A cable reel turns about this fixed part, and its wires run out through it; 200 a year are needed. All positions are along its axis from the coil's middle plane. Two 6004 bearings (20 mm bore) sit at 6 to 18 and 69 to 81 mm, and lip seals for a 20 mm shaft run at -47 to -40 and 84 to 91. The far end meets a crossbar at 111.5 with a 15.2 mm hole, and an M12 bolt comes through it. At the near end a sleeve with a 15.1 mm bore, 3 mm deep, bears at -49.5, drawn up by a hollow M12 bolt that carries the wires. They enter from below at -37. A slip ring's stator, 20.6 mm in the bore, floats from -33 to 0; its notch, 5.8 mm wide, needs a screw's head at -29 on top to stop it turning. The reel weighs 150 N, a snatch may reach 400 N, and a brake 28 mm to one side pushes 1.24 kN toward the near end. It gets wet.

Seals and bearings both want a fine, rust-free surface, so the axle is turned from free-cutting 303 stainless and ground to 19.98 mm.

A 10.2 mm bore runs right through for the wires, with M12 threads at both ends. The near thread is 13.5 mm deep. A 6 mm hole from below lets the wires in at -37, and an M3 hole on top takes the stator's screw. Pilots of 15 mm, each 2.5 mm long, centre the axle in crossbar and sleeve, while the shoulders behind them take the clamping.

Circlip grooves, 19 mm across and 1.3 mm wide, lie just outside the two bearings. The brake's thrust lands on the near one: 1,240 N on a step of 30 mm² is 41 MPa. Bending is slight. Even 400 N in the middle of the 161 mm span gives 16 N m, and the brake's couple of 35 N m adds 13 N m at right angles: together 21 N m, or 34 MPa at a groove.

CAD program (CadQuery, mm):

```python
"""Axle, along z from the coil's middle plane toward the crossbar. As fitted, +y points down."""

import cadquery as cq

TUBE_D = 19
FOOT_Y = 131
BAR_T = 10
BAR_Y = FOOT_Y - TUBE_D / 2 - BAR_T  # the crossbar's inner face
BLOCK_T = 24
BLOCK_Y = -71
BEARING_D = 20
BEARING_W = 12
NEAR_BEARING, FAR_BEARING = 6, 69
AXLE_D, AXLE_WAY, AXLE_THREAD = BEARING_D - 0.02, 10.2, 12
AXLE_PILOT, AXLE_PILOT_L, AXLE_SPARE = 15, 2.5, 4.5
AXLE_TO = BAR_Y + AXLE_PILOT_L
AXLE_FROM = BLOCK_Y + BLOCK_T / 2 + AXLE_SPARE + AXLE_PILOT_L
AXLE_SHOULDER = AXLE_FROM + AXLE_PILOT_L
AXLE_TAPS = (13.5, 18)
AXLE_SKIN = [(AXLE_PILOT - 1, AXLE_FROM), (AXLE_PILOT, AXLE_FROM + 0.5), (AXLE_PILOT, AXLE_SHOULDER), (AXLE_D - 1, AXLE_SHOULDER), (AXLE_D, AXLE_SHOULDER + 2),
             (AXLE_D, BAR_Y - 2), (AXLE_D - 1, BAR_Y), (AXLE_PILOT, BAR_Y), (AXLE_PILOT, AXLE_TO - 0.5), (AXLE_PILOT - 1, AXLE_TO)]
AXLE_BORE = [(AXLE_THREAD, AXLE_FROM), (AXLE_THREAD, AXLE_FROM + AXLE_TAPS[0]), (AXLE_WAY, AXLE_FROM + AXLE_TAPS[0]),
             (AXLE_WAY, AXLE_TO - AXLE_TAPS[1]), (AXLE_THREAD, AXLE_TO - AXLE_TAPS[1]), (AXLE_THREAD, AXLE_TO)]
SHAFT_CLIP_GROOVE = 19
SHAFT_CLIP_SLOT = 1.3
AXLE_GROOVES = [(SHAFT_CLIP_GROOVE, NEAR_BEARING - SHAFT_CLIP_SLOT, NEAR_BEARING), (SHAFT_CLIP_GROOVE, FAR_BEARING + BEARING_W, FAR_BEARING + BEARING_W + SHAFT_CLIP_SLOT)]
WIRE_HOLE, WIRE_HOLE_AT = 6, -37
STATOR_SCREW_AT = -29


axle = (
    cq.Workplane("XZ")
    .polyline([(d / 2, z) for d, z in [*AXLE_SKIN, *AXLE_BORE[::-1]]])
    .close()
    .revolve(360, (0, 0, 0), (0, 1, 0))
)

for groove_d, start, end in AXLE_GROOVES:
    axle = axle.cut(
        cq.Workplane("XY", origin=(0, 0, start))
        .circle(AXLE_D / 2 + 1)
        .circle(groove_d / 2)
        .extrude(end - start)
    )

# the wires come in from below
axle = axle.cut(cq.Workplane("XZ", origin=(0, 0, WIRE_HOLE_AT)).circle(WIRE_HOLE / 2).extrude(-AXLE_D))
# M3
axle = axle.cut(cq.Workplane("XZ", origin=(0, 0, STATOR_SCREW_AT)).circle(1.5).extrude(AXLE_D))

result = axle
```
